In each fingertip of our robot hand, the closing rope pulls through a compression spring, so that one blocked finger doesn't stop the rest. Design the piece that joins rope and spring.

Put z = 0 at the spring's outer end, with the rope pulling towards -z. The spring is 7.4 mm outside, of 1.1 mm wire, and 16 mm long as fitted, with its other end on the floor of a round chamber 7.7 mm across. The chamber ends at z = 0.7. After 5.5 mm of travel the movement must stop solidly, before the coils close. The rope is 0.8 mm thick and ends in a spliced eye round a hardened pin, 1.5 × 5 mm, which your piece has to hold.

Normal pull is 59 N. If someone forces a single finger open it can reach 850 N. The spring must not fall off during assembly. Four per hand, 12,000 a year.

The load should pass from the pin to the chamber's floor without going through the spring once its travel is used up. So the piece is a flanged tube. Its flange presses the spring, and its stem runs down inside the coils and is the stop. The stem is 10.5 mm long, which leaves exactly 5.5 mm to the floor.

The stem is 5 mm across in the spring's 5.2 mm bore. Just under the flange it swells to 5.26 mm, so the end coil grips it and both go in as one. The flange is 0.6 mm thick and as wide as the spring.

A 1.5 mm pin is too thin for 850 N, so I ask the rope's designer for one of 2 × 5 mm, ground to 4.5 mm by 0.25 mm off each end, with an eye 3.6 mm wide round it. The eye goes into a slot of 3.8 × 2 mm that runs through the whole piece, with its short side along the pin. A 2 mm cutter mills it, half from each end. The pin lies in a 2.05 mm cross hole 2.6 mm below the flange and ends just inside the stem. At its full 5 mm, the edges of its ends would reach some 2.65 mm from the axis and catch on the coils, which start at 2.6 mm.

The slot leaves the pin two walls of 1.5 mm, and its chamfered ends leave 1.15 mm of each to bear on. At 850 N that makes 850 / (2 × 1.15 × 2) = 185 MPa. That rules out soft aluminium, but 7075-T6 bar carries it.

The pin holds too. The rope pulls on its middle 0.8 mm, across the 2 mm slot, so it bends with 425 × (0.75 + 0.6 + 0.2) = 660 N mm. On a section modulus of 0.785 mm³ that is 840 MPa, and a hardened pin bends for good at some 1,600 MPa. A 1.5 mm pin has only 0.331 mm³. It would see 2,000 MPa here, and 2,400 MPa across a round bore of 3.3 mm, the least that takes its eye.

A round bore of 3.8 mm would be cheaper than the slot, but its walls would be 0.6 mm. The 2 mm pin's chamfered ends would leave only 0.25 mm of each to bear on, at 850 / (2 × 0.25 × 2) = 850 MPa, which 7075-T6 doesn't carry.

The model, in build123d:

```python
"""Rope sleeve."""

from build123d import *

BASE = (Align.CENTER, Align.CENTER, Align.MIN)
CUSHION_L = 16
CUSHION_STROKE = 5.5
CUSHION_D = 7.4
CUSHION_WIRE = 1.1
SLEEVE_FLANGE, SLEEVE_D, SLEEVE_GRIP = 0.6, 5, 0.06
SLEEVE_SLOT = 3.8, 2  # for the rope's eye: across the pin and along it
SLEEVE_STEM = CUSHION_L - CUSHION_STROKE
EYE_PIN_D = 2
EYE_Z = -2.6


def outline(corners, plane=Plane.XY):
    """A face through corners (u, v) or (u, v, radius)."""
    if sum(a[0] * b[1] - a[1] * b[0] for a, b in zip(corners, corners[1:] + corners[:1])) < 0:
        corners = corners[::-1]
    with BuildSketch() as sketch:
        Polygon(*[c[:2] for c in corners], align=None)
        for u, v, radius in (c for c in corners if len(c) == 3):
            fillet(sketch.vertices().sort_by_distance((u, v, 0))[0], radius)
    return plane * sketch.face()


def rods(places, d, length, plane, end_d=None):
    """Round pins that stand on a plane: holes, bosses and counterbores."""
    with BuildPart(plane) as pins:
        with Locations(*places):
            Cone(d / 2, end_d / 2, length, align=BASE) if end_d else Cylinder(d / 2, length, align=BASE)
    return pins.part


def turned_part(corners):
    """A solid of revolution about z through corners (radius, z)."""
    with BuildPart() as part:
        revolve(outline(corners, Plane.XZ), Axis.Z)
    return part.part


def cross_holes(places, d):
    return rods(places, d, 20, Plane.YZ.offset(-10))


def sleeve_profile():
    """Its stem is the overload spring's stop, and the seat under its flange grips the end coil."""
    stem, seat = SLEEVE_D / 2, (CUSHION_D + SLEEVE_GRIP) / 2 - CUSHION_WIRE
    return [(stem - 0.1, -SLEEVE_STEM), (stem, 0.1 - SLEEVE_STEM), (stem, -1.5 * CUSHION_WIRE), (seat, -CUSHION_WIRE),
            (seat, 0), (CUSHION_D / 2, 0), (CUSHION_D / 2, SLEEVE_FLANGE)]


with BuildPart() as sleeve:
    add(turned_part([(0, -SLEEVE_STEM), *sleeve_profile(), (0, SLEEVE_FLANGE)]))
    with BuildSketch(Plane.XY):
        SlotCenterToCenter(SLEEVE_SLOT[0] - SLEEVE_SLOT[1], SLEEVE_SLOT[1], rotation=90)
    extrude(amount=20, both=True, mode=Mode.SUBTRACT)
    add(cross_holes([(0, EYE_Z)], EYE_PIN_D + 0.05), mode=Mode.SUBTRACT)

result = sleeve.part
```
